The rider leans on this part: 500 N, pushed straight back. It is the front half of a wheelchair's backrest cover. Datum: middle of the front face of the steel plate within; x forward, z up.

- The plate is 240 x 68 x 8 and takes the load. It has 6 mm holes for screws from behind at y ±105, z ±24.
- Two bolts on the middle line, z -22 and 10, stand 12 out under washers of 21.
- Steel rods, 18 across, lie along the plate at x 7, z 6, from y ±45 outward, and leave at both ends. A 4 mm lead comes out of the right one's inner end at that height and turns back, short of the bolts, through a window of 16 x 16 in the plate at y -17, z -3.
- The rear half meets this one at x 7: 288 x 76, edges rounded to 6, with round collars 24 to 22 across that reach y ±155. It has a gap 46 wide at the bottom for the post, whose front is at x -8.

20 a year, painted, no tooling money.

A shell with ribs, bosses and half collars, made 20 times a year without a tool, is a case for printed PA12. The walls are 2.5; the half collars thin to 1.4 at their tips.

The front stands 20 ahead of the plate. Inside, that leaves 1.5 in front of the rods, and the bolt heads clear too. The collars clear the rods by 0.6 all round.

A thin wall can't take a rider's back, so the load goes straight to the plate. Four bosses of 9 at the screw holes and four ribs, 2 thick, at y ±38 reach back to its face. Together they bear on about 333 mm², so 500 N means 1.5 MPa. The ribs stop 10 above and below the rods' height, which lets the lead through.

The bosses have 3.1 holes, 14 deep, for thread-forming screws from behind; no head shows on the rider's side. A tongue at the lower edge, 45 wide, reaches back to 0.5 from the post and closes the gap in front of it.

The model, in CadQuery:

```python
"""Backrest front shell.

X here is the brief's y, and Y its z. Z runs forward from the plate's rear face, 8 behind the brief's datum.
"""

import cadquery as cq

PILOT = 3.1
SKIN = 2.5  # wall of the printed covers
TUBE_H = 45
POST_FACE = -166
BACK_Z, BACK_W, BACK_H, BACK_REAR, BACK_FRONT, BACK_EDGE = 720, 288, 76, -9, 28, 6
COLLAR_D, COLLAR_TIP, COLLAR_L = 24, 22, 11
PLATE_H = 68
PLATE_T = 8
PLATE_SCREWS = (210, 48)
BACK_RIB_Y = 38
BACK_RIB_GAP = 10
ROD_D = 18
ROD_Z = 726
ROD_SINK = 2  # each rod lies so deep in a notch of the back plate, and is welded along both its edges
ROD_X = POST_FACE + PLATE_T + ROD_D / 2 - ROD_SINK


def block(x, y, z):
    """A box between the limits given on each axis."""
    return cq.Workplane("XY", origin=(x[0], y[0], z[0])).box(x[1] - x[0], y[1] - y[0], z[1] - z[0], centered=False)


def backrest_form(inset):
    return (
        block((inset - BACK_W / 2, BACK_W / 2 - inset), (inset - BACK_H / 2, BACK_H / 2 - inset), (BACK_REAR + inset, BACK_FRONT - inset))
        .edges()
        .fillet(BACK_EDGE - inset)
    )


SEAM = ROD_X - POST_FACE
ROD_Y = ROD_Z - BACK_Z
ROD_ORIGIN = (0, ROD_Y, SEAM)


def backrest_skin():
    collar = (
        cq.Workplane("XY", origin=ROD_ORIGIN)
        .polyline([(BACK_W / 2 - 1, 0), (BACK_W / 2 - 1, COLLAR_D / 2), (BACK_W / 2 + COLLAR_L, COLLAR_TIP / 2), (BACK_W / 2 + COLLAR_L, 0)])
        .close()
        .revolve(360, (0, 0, 0), (1, 0, 0))
    )
    bore = cq.Workplane("YZ", origin=ROD_ORIGIN).circle(ROD_D / 2 + 0.6).extrude(BACK_W, both=True)
    return (
        backrest_form(0)
        .union(collar)
        .union(collar.mirror("YZ"))
        .cut(backrest_form(SKIN))
        .cut(bore)
    )


shell = backrest_skin().cut(block((-BACK_W, BACK_W), (-BACK_H, BACK_H), (BACK_REAR - 10, SEAM)))

screws = cq.Workplane("XY", origin=(0, 0, PLATE_T)).rarray(*PLATE_SCREWS, 2, 2)
shell = shell.union(screws.circle(9 / 2).extrude(BACK_FRONT - PLATE_T - 1))
shell = shell.cut(screws.circle(PILOT / 2).extrude(14))

for x in (-BACK_RIB_Y, BACK_RIB_Y):  # ribs that pass the rider's lean to the plate
    shell = shell.union(block((x - 1, x + 1), (-PLATE_H / 2, ROD_Y - BACK_RIB_GAP), (PLATE_T, BACK_FRONT - 1)))
    shell = shell.union(block((x - 1, x + 1), (ROD_Y + BACK_RIB_GAP, PLATE_H / 2), (PLATE_T, BACK_FRONT - 1)))

# tongue that closes the post's notch
shell = shell.union(block((-TUBE_H / 2, TUBE_H / 2), (-BACK_H / 2, SKIN - BACK_H / 2), (0.5, SEAM)))

result = shell
```
